- Job: hold the front end of a toy car's rear wing to the car's side, and offer a place for one more axle.
- Datum: the axis of a 4.8 mm pin that stands out of the car's side. Its 5.9 mm collar reaches 0.75 mm into the part, and its lip opens 7.35 mm from the joint face.
- The part has 8 mm of depth along the pin.
- The wing's axle lies square to the pin, in the middle of that depth. It is 4.75 mm across with arms 1.85 mm thick, and ends 4.5 mm from the datum. The wing itself begins at 12.1 mm.
- A second axle, alike, should fit at 135° to the first, in the same plane, for the owner's own additions.
- A child may lean on the wing's end with 30 N. Pushed together by hand; 100,000 a year.

Three connections meet here, so the part is a barrel round the pin with two arms at 135°. The barrel is 7.4 mm wide and 7.8 mm deep. Its hole is 4.9 mm, counterbored at both ends for collar and lip.

Each arm ends 11.9 mm from the pin, just short of the wing. Its cross socket starts at 4 mm, so the axle's end stays 0.5 mm off the floor and is held over 7.4 mm. About 1.5 mm of wall is left between socket and pin hole. The arms are fluted outside to follow the cross, which keeps their walls even.

ABS is stiff and grips an axle that is 0.05 mm oversize. The load is small: 30 N at the arm's end is 237 N mm at the socket's floor, or about 8 MPa.

In the injection mould the halves form the pin hole and a slide the straight socket. The slanted one lies in the parting plane too, so a second slide, drawn along its arm at 135° to the first, forms it. That makes the mould dearer, which is bearable at this volume.

CAD program (FreeCAD, mm):

```python
"""Elbow."""

import FreeCAD as App
import Part
from FreeCAD import Vector
from math import radians, sqrt, tan

PITCH = 8
BEAM_W = 7.4
BEAM_T = 7.8
HOLE_D = 4.9
RECESS_D = 6.2  # counterbore for a pin's collar or lip
RECESS_H = 0.8
CROSS_D = 4.7  # cross hole over its arms
CROSS_ARM = 1.8
END_PLAY = 0.1  # a block ends this far inside its cell of the grid
DRAFT = 1
ARM_L = 12
ARM_W = 4.0  # the fluted outside follows the cross hole
ELBOW_BEND = 45


def cross(start, end, span=CROSS_D, arm=CROSS_ARM):
    """A cross axle or cross hole along x."""
    r, a = span / 2, arm / 2
    c = sqrt(r**2 - a**2)
    quarter = [
        Part.Arc(Vector(start, c, -a), Vector(start, r, 0), Vector(start, c, a)).toShape(),
        Part.LineSegment(Vector(start, c, a), Vector(start, a, a)).toShape(),
        Part.LineSegment(Vector(start, a, a), Vector(start, a, c)).toShape(),
    ]
    edges = [e.rotated(Vector(0, 0, 0), Vector(1, 0, 0), turn) for turn in (0, 90, 180, 270) for e in quarter]
    return Part.Face(Part.Wire(edges)).extrude(Vector(end - start, 0, 0))


def pin_hole(length=BEAM_T):
    """The room of a pin hole along z: narrowest in its middle, counterbored at both ends."""
    end, step, lean = length / 2 + END_PLAY, length / 2 - RECESS_H, tan(radians(DRAFT))
    half = [(0, end), (RECESS_D / 2, end), (RECESS_D / 2 - (end - step) * lean, step), (HOLE_D / 2 + step * lean, step)]
    points = [Vector(r, 0, z) for r, z in half]
    points.append(Vector(HOLE_D / 2, 0, 0))
    points += [Vector(r, 0, -z) for r, z in reversed(half)]
    profile = Part.Face(Part.makePolygon(points + [points[0]]))
    return profile.revolve(Vector(0, 0, 0), Vector(0, 0, 1), 360)


def barrel(diameter=BEAM_W, thickness=BEAM_T):
    """A disc drawn out to both sides of the parting plane, with draft."""
    r, h = diameter / 2, thickness / 2
    top = r - h * tan(radians(DRAFT))
    upper = Part.makeCone(r, top, h)
    lower = Part.makeCone(top, r, h, Vector(0, 0, -h))
    return upper.fuse(lower)


def connector(*angles):
    """A barrel with one fluted arm, bored for an axle, at each angle."""
    arm = cross(0, ARM_L - END_PLAY, BEAM_W - 2 * END_PLAY, ARM_W)
    arm = arm.cut(cross(ARM_L - PITCH, ARM_L))
    arms = [arm.rotated(Vector(0, 0, 0), Vector(0, 0, 1), angle) for angle in angles]
    part = barrel().multiFuse(arms).removeSplitter()
    return part.cut(pin_hole())


result = connector(0, 180 - ELBOW_BEND)
Part.show(result)
```
